Field crews lock a drone's folding arms and spray booms with this part, often in gloves.

Datum: top face of the locked plate.

- On the arms the plate is 5 mm thick with a 9.5 mm hole; on the booms it is 2 mm with a 9.3 mm hole. A 6.5 mm slot leads out of each hole.
- A fixed M6 thread, 6 mm long, starts 5.55 mm below the datum on arms and 5 mm on booms.
- On arms, wires run from 13 mm below the datum.
- Tight, it must stop the plate from sliding. Within five turns the plate must slide free along its slot, with the part still in its thread.
- It is tightened to 2 N m with a 3 mm hex key.
- The arm's weight pushes sideways with 90 N.
- Rain and chemicals; 1,200 a year.

A collar does the locking. It is 9 mm wide and 1.8 mm long, so it drops into either hole but cannot enter the 6.5 mm slot. Four turns lift it 4 mm, clear of the plate, and the 6 mm shank then slides along the slot. About 3 mm of thread still holds.

The shank is 12.5 mm long, which ends 0.5 mm short of the wires. Its 8 mm of thread fills the whole 6 mm in both kinds of joint. Between thread and collar a 4.7 mm waist lets the thread run out; its corner is rounded. At 2 N m the screw pulls about 1,670 N, or 96 MPa in the waist. The 90 N push bends it with about 39 MPa at the thread's mouth.

The knob is 12 mm wide, to cover the hole's rim, and 9 mm high, knurled, with the hexagon in its top. Free-cutting 303 turns well and needs only passivating.

The part in build123d (millimetres):

```python
"""Lock screw."""

import math
from build123d import *

LEAD_IN = 0.5
DRILL_POINT = 140
LOCK_D, LOCK_L, KNOB_D, KNOB_H = 6, 12.5, 12, 9
WAIST_D, WAIST_R, WAIST_RAMP, LOCK_THREAD = 4.7, 0.4, 1.2, 8
COLLAR_D = 9
COLLAR_H = 1.8
KEY_AF, KEY_DEPTH, KEY_PILOT = 3.05, 4, (3.1, 5.5)  # a 3 mm hex key takes the locks to 2 N m
DOWN = (Align.CENTER, Align.CENTER, Align.MAX)


def nearest(shapes, *points):
    return [min(shapes, key=lambda s: (s.center() - Vector(p)).length) for p in points]


def bore(d, depth, lead_in=0.0):
    """A flat-bottomed hole below each current location."""
    Cylinder(d / 2, depth, align=DOWN, mode=Mode.SUBTRACT)
    if lead_in:
        Cone(d / 2, d / 2 + lead_in, lead_in, align=DOWN, mode=Mode.SUBTRACT)


def drilled(d, depth):
    """A blind hole that ends in the drill's point."""
    bore(d, depth)
    with Locations((0, 0, -depth)):
        Cone(0, d / 2, d / 2 / math.tan(math.radians(DRILL_POINT / 2)), align=DOWN, mode=Mode.SUBTRACT)


def outline(*points):
    with BuildLine():
        edges = Polyline(*points, close=True).edges()
    face = Face(Wire(edges))
    add(face if face.normal_at().Z > 0 else -face)


length = LOCK_L
thread_l = LOCK_THREAD + WAIST_RAMP
collar_h = COLLAR_H

with BuildPart() as screw:
    r, waist, knob, end = LOCK_D / 2, WAIST_D / 2, KNOB_D / 2, thread_l - length
    collar = [(COLLAR_D / 2 - LEAD_IN, -collar_h), (COLLAR_D / 2, LEAD_IN - collar_h), (COLLAR_D / 2, 0)] if collar_h else []
    with BuildSketch(Plane.XZ) as section:
        outline((0, -length), (r - 0.6, -length), (r, 0.6 - length), (r, end - WAIST_RAMP), (waist, end), (waist, -collar_h), *collar,
                (knob, 0), (knob, KNOB_H - 1), (knob - 1, KNOB_H), (0, KNOB_H))
        fillet(nearest(section.vertices(), (waist, -collar_h)), WAIST_R)
    revolve(axis=Axis.Z)
    with Locations((0, 0, KNOB_H)):
        drilled(*KEY_PILOT)
    with BuildSketch(Plane.XY.offset(KNOB_H)):
        RegularPolygon(KEY_AF / 2, 6, major_radius=False)
    extrude(amount=-KEY_DEPTH, mode=Mode.SUBTRACT)

result = screw.part
```
